- In a robot vacuum, a laser turret rises 15 mm on this guide, and the guide also ends the stroke.
- Heights from the ground. The guide stands in a plastic bracket, in a bore of 3.92 mm from 28 to 34 mm.
- The turret's sleeve slides on it with two bronze bushes, 4.04 mm bore and 8 mm outside. With the turret down, the sleeve's top is at 60.5 mm.
- The lid's underside is at 77.5 mm.
- The lifting screw is 13.5 mm aside and pulls with up to 30 N against the end stop.
- A shelf edge may push the raised turret sideways with 14 N, 59 mm above the bracket's bore.
- Some dust; no regreasing.
- One per robot, 200,000 a year.

Guide and stop can be one piece: a headed pin. The bushes set the shank at 4 mm. The sleeve's top rises to 75.5 mm, so the head's underside sits there and the shank is 47.5 mm long, down to the foot of the bracket's bore.

The head is 7 mm wide, enough to catch the 8 mm bush, and 1.2 mm high, which leaves 0.8 mm under the lid.

If a shelf pushes the turret and the pin alone resists, 14 x 59 = 826 N mm gives 826 / 6.28 = 131 MPa at the bracket. The screw's pull at the stop adds less on its own: 30 x 13.5 = 405 N mm, 64 MPa. The raised turret stays pulled against the stop, so both can act at once: (826 + 405) / 6.28 = 196 MPa. Soft stainless steel 304 yields at about 200 MPa, so the wire must be drawn to a yield of at least 300 MPa, which can still be headed. Stainless steel 304 needs no plating that would wear off in the bushes.

Cold heading forms the head from wire without waste. The last 6 mm are knurled, to grip in the plastic against the pull, and the tip is tapered to start straight. The shank is then ground for the bushes, knurl and all: this end goes in through them, so its crests must not stand above 4 mm. That leaves them 0.08 mm to bite in the bracket's bore.

The model, in CadQuery:

```python
"""Lidar pin. z is up, from the underside of the head, which sits 75.5 above the ground."""

import cadquery as cq

LIDAR_PIN = 4, 47.5, 7, 1.2, 6  # shank, length, head, head height, knurled end


def headed_pin(d, length, head, high):
    """Its end is knurled where it is pressed in; the knurl isn't drawn."""
    return (
        cq.Workplane("XZ")
        .moveTo(0, -length)
        .lineTo(d / 2 - 0.3, -length)
        .lineTo(d / 2, 0.5 - length)
        .lineTo(d / 2, -0.2)
        .tangentArcPoint((0.2, 0.2))
        .lineTo(head / 2 - 0.3, 0)
        .tangentArcPoint((0.3, 0.3))
        .lineTo(head / 2, high - 0.3)
        .tangentArcPoint((-0.3, 0.3))
        .lineTo(0, high)
        .close()
        .revolve(360, (0, 0, 0), (0, 1, 0))
    )


result = headed_pin(*LIDAR_PIN[:4])
```
